A chain drives a winch drum beside the frame's end rail. This part is the outer wall of the guard over the upper sprocket, and it carries the whole guard.

Datum: the drum's axis and the chain's middle plane, positive toward the drum.
- Chain: 61 mm radius round the axis, 8.5 mm to each side of its plane.
- Shaft: 25 mm, turning, passes through the wall. The guard is lowered over it.
- Rail: top face 28 mm below the axis, from -54 to -24. It takes M6 screws along its middle, at -39.
- A bearing foot covers the rail to 50 mm on each side of the axis.
- A fixed sheet, 98 mm wide, covers the opening below the shaft, its inner face at -21.
- Openings round the shaft: 4 mm at most.
- A 100 N push along the shaft at the top must not bend it permanently.

Outdoors. 200 a year.

The wall must stand on the rail by itself, so the push at the top sets its thickness. 100 N at about 130 mm is 13 N m, taken by two feet, each 40 mm wide. In 3 mm sheet that is 108 MPa. In 2 mm it would be 244 MPa, past the usual yield of 304.

The feet are bent outward onto the rail, with 6.6 mm holes over its middle. They start 52 mm from the axis, 2 mm clear of the bearing's foot. Both are bent in one stroke at 3 mm inside radius.

The top is an arch of 92 mm radius, centred 13 mm above the shaft. A slot, 32 mm wide and open below, drops over the 25 mm shaft and leaves 3.5 mm round it. The outer face lies at -18, so the fixed sheet passes 3 mm in front of the slot.

304 stainless sheet, cut by laser, needs no paint outdoors and welds to the rest of the guard.

The model, in CadQuery:

```python
"""Guard side. Its outer face lies at z = 0, 18 mm outside the chain's middle plane, and two feet are bent outward onto the rail.

The origin is the centre of the arch, 13 mm above the drum's axis; y points up and z toward the drum.
"""

import cadquery as cq

PROFILE = 30
FRAME_L = 600
FRAME_H = 310
FRAME_Z = 90  # underside above the floor
FRAME_TOP = FRAME_Z + FRAME_H
POST_X = (FRAME_L - PROFILE) / 2
M6_CLEAR = 6.6
BLOCK_H = 28  # pillow block KP004
DRUM_Z = FRAME_TOP + BLOCK_H
GUARD_X = -264
GUARD_R = 92
GUARD_Z = DRUM_Z + 13  # centre of the arch
GUARD_LOW = FRAME_TOP + 7
GUARD_T = 3  # of the side, which stands on its own feet
GUARD_SLOT = 32
GUARD_FOOT_W = 40
GUARD_FOOT_Y = GUARD_R - GUARD_FOOT_W / 2
GUARD_FOOT_END = -294
SIDES = (-1, 1)


def guard_outline(radius=GUARD_R, low=GUARD_LOW, slot=GUARD_SLOT):
    """The wall's outline, from the centre of its arch."""
    bottom, shaft = low - GUARD_Z, DRUM_Z - GUARD_Z
    return (
        cq.Workplane("XY")
        .moveTo(-radius, bottom)
        .lineTo(-slot / 2, bottom)
        .lineTo(-slot / 2, shaft)
        .threePointArc((0, shaft + slot / 2), (slot / 2, shaft))  # drops over the shaft
        .lineTo(slot / 2, bottom)
        .lineTo(radius, bottom)
        .lineTo(radius, 0)
        .threePointArc((0, radius), (-radius, 0))
        .close()
    )


floor, reach = FRAME_TOP - GUARD_Z, GUARD_FOOT_END - GUARD_X
side = guard_outline().extrude(GUARD_T)

foot = (
    cq.Workplane("YZ")
    .moveTo(GUARD_LOW - GUARD_Z, GUARD_T)
    .lineTo(floor + 2 * GUARD_T, GUARD_T)
    .radiusArc((floor, -GUARD_T), -2 * GUARD_T)
    .lineTo(floor, reach)
    .lineTo(floor + GUARD_T, reach)
    .lineTo(floor + GUARD_T, -GUARD_T)
    .radiusArc((floor + 2 * GUARD_T, 0), GUARD_T)
    .lineTo(GUARD_LOW - GUARD_Z, 0)
    .close()
    .extrude(GUARD_FOOT_W / 2, both=True)
)
for s in SIDES:
    side = side.union(foot.translate((s * GUARD_FOOT_Y, 0, 0)))

holes = (
    cq.Workplane("XZ", origin=(0, floor, 0))
    .pushPoints([(s * GUARD_FOOT_Y, -POST_X - GUARD_X) for s in SIDES])
    .circle(M6_CLEAR / 2)
    .extrude(2 * GUARD_T, both=True)
)

result = side.cut(holes)
```
